Before a wine bottle is opened, its foil is cut under the lip. This folding blade does that, from the tail of a corkscrew's handle. Datum: its pivot at (0, 0), blade along +X, back toward +Y, in mm.

- It turns on a 3 mm pin in a 2.06 mm slot between two plates.
- A sprung seat presses from below, 2.8 mm from the pivot, with about 47 N. It can give 0.8 mm more. It must hold the blade shut and open, 170° apart, and its end, 2.65 mm behind the pivot when the blade is shut, is the open stop.
- Folded, the point must lie within 44 mm of the pivot. The plates' edge then passes about (22, 5.5) and (40, 2.5), and the cutting edge must lie below it.
- A thumbnail opens it.
- At least 25 mm of edge; wine, water, 1,000 bottles.
- 200,000 a year.

The blade is 2 mm 420 stainless, which fills the slot with 0.06 mm of play. It is blanked, its nail nick coined and its hole pierced while soft, then hardened to 53 HRC and ground.

The tang does the holding. It has flats 2.8 mm from the pivot for shut, half open and open, with corners rounded to 0.6 mm, so the seat lifts just under 0.8 mm as it passes them. A shoulder meets the seat's end at 170 degrees.

The edge is slightly concave, about 32 mm long, and lies below the plates when folded. The back rises to 8.6 mm, so it stands above them with the 0.55 mm deep nick in reach. Flats ground at 6 degrees a side thin the blade to under 0.9 mm at the edge line, and to under 1.2 mm behind it, where the bevel ends. One 35 degree bevel then sharpens it, with 23 serrations at 1.1 mm pitch that catch the foil.

CAD program (FreeCAD, mm):

```python
"""Knife."""

from math import cos, degrees, radians, sin, tan

import FreeCAD as App
import Part
from FreeCAD import Vector

KNIFE_OPEN = 85
KNIFE_FULL = 170
TOOL_T = 2
TANG, TANG_R, SHOULDER, SHOULDER_HIGH = 2.8, 0.6, 2.8, 6.7  # flats for shut, half open and open, and the open stop
BACK = [(24.5, 8.6), (29.5, 7.9), (34, 5.8), (43.9, -0.4)]
EDGE = [(10, 0.7), (22, 1.6), BACK[-1]]
KICK = [(8, -0.5), (6.5, -TANG)]
PLUNGE, FLAT_GRIND, BEVEL = (9.3, -2.5), 6, 35
TEETH, TOOTH_PITCH, GULLET_R, GULLET_DEEP = 23, 1.1, 0.75, 0.2
NICK_AT, NICK_ANGLE, NICK_SLOPE, NICK_DEEP, NICK_R = (26.4, 6.8), -9, 10, 0.55, 40
HANDLE_RIVET = (3, 2.2, 4, 1.1, 0.7, 0.3)
RUNNING = 0.1
TANG_HOLE = HANDLE_RIVET[0] + RUNNING

X, Z = Vector(1, 0, 0), Vector(0, 0, 1)


def turned(angle, *points):
    """The points, turned about the origin."""
    c, s = cos(radians(angle)), sin(radians(angle))
    return [(x * c - y * s, x * s + y * c) for x, y in points]


def corners(body, *points):
    """The upright edges at the points, their middles being at Z = 0."""
    return [
        min(body.Edges, key=lambda edge: edge.CenterOfMass.distanceToPoint(Vector(x, y, 0)))
        for x, y in points
    ]


def arc(*points):
    return Part.Arc(*[Vector(x, y, 0) for x, y in points]).toShape()


def knife_blank():
    corner = (-TANG * tan(radians(KNIFE_OPEN / 2)), -TANG)
    tang = [corner, *turned(-KNIFE_OPEN, corner)]
    shoulder = turned(-KNIFE_FULL, (-SHOULDER, -TANG), (-SHOULDER, -SHOULDER_HIGH))
    straight = [Vector(x, y, 0) for x, y in [KICK[-1], *tang, *shoulder, BACK[0]]]
    outline = Part.Wire([
        *Part.makePolygon(straight).Edges,
        arc(*BACK[:3]),
        Part.LineSegment(Vector(*BACK[2], 0), Vector(*BACK[3], 0)).toShape(),
        arc(*reversed(EDGE)),
        arc(EDGE[0], *KICK),
    ])
    outline.translate(Vector(0, 0, -TOOL_T / 2))
    blank = Part.Face(outline).extrude(Vector(0, 0, TOOL_T))
    blank = blank.makeFillet(TANG_R, corners(blank, *tang))
    return blank.makeFillet(0.3, corners(blank, BACK[-1], shoulder[1], KICK[-1]))


def cutting_edge():
    """Where the bevel starts: as low as the ground back face lies, so that it leaves no land."""
    z = (PLUNGE[1] - EDGE[1][1]) * tan(radians(FLAT_GRIND))
    return Part.Arc(*[Vector(x, y, z) for x, y in EDGE]).toShape()


def gullets():
    """A cylinder for each serration, its axis running up the bevel."""
    edge, length = cutting_edge(), 5
    turn = App.Rotation(X, BEVEL - 90)
    lift = turn.multVec(Vector(0, GULLET_DEEP - GULLET_R, -length / 2))
    cutters = []
    for k in range(TEETH):
        at = edge.valueAt(edge.getParameterByLength((k + 1) * TOOTH_PITCH))
        cutter = Part.makeCylinder(GULLET_R, length)
        cutter.Placement = App.Placement(at + lift, turn)
        cutters.append(cutter)
    return cutters


def nail_nick():
    turn = App.Rotation(Z, NICK_ANGLE) * App.Rotation(X, 90 - NICK_SLOPE)
    deepest = Vector(*NICK_AT, TOOL_T / 2 - NICK_DEEP)
    nick = Part.makeCylinder(NICK_R, 4)
    nick.Placement = App.Placement(deepest + turn.multVec(Vector(0, NICK_R, 0)), turn)
    return nick


def ground_away(angle):
    slope = tan(radians(angle))
    return [(-1, -slope), (TOOL_T / slope, TOOL_T), (-1, TOOL_T)]


profile = [Vector(PLUNGE[0], PLUNGE[1] + y, z) for y, z in ground_away(FLAT_GRIND)]
flat = Part.Face(Part.makePolygon(profile + profile[:1])).extrude(X * BACK[-1][0])

path = cutting_edge()
circle = path.Curve
start = path.valueAt(path.FirstParameter)
inward = (start - circle.Center).normalize()  # into the blade, away from the centre of the arc
profile = [start + inward * x + Z * z for x, z in ground_away(BEVEL)]
bevel = Part.Face(Part.makePolygon(profile + profile[:1])).revolve(
    circle.Center, circle.Axis, degrees(path.Length / circle.Radius)
)

knife = knife_blank()
knife = knife.cut(Part.makeCylinder(TANG_HOLE / 2, 2 * TOOL_T, Vector(0, 0, -TOOL_T)))
knife = knife.cut(flat).cut(flat.mirror(Vector(0, 0, 0), Z)).cut(bevel)
for gullet in gullets():
    knife = knife.cut(gullet)
knife = knife.cut(nail_nick())

result = knife
Part.show(result)
```
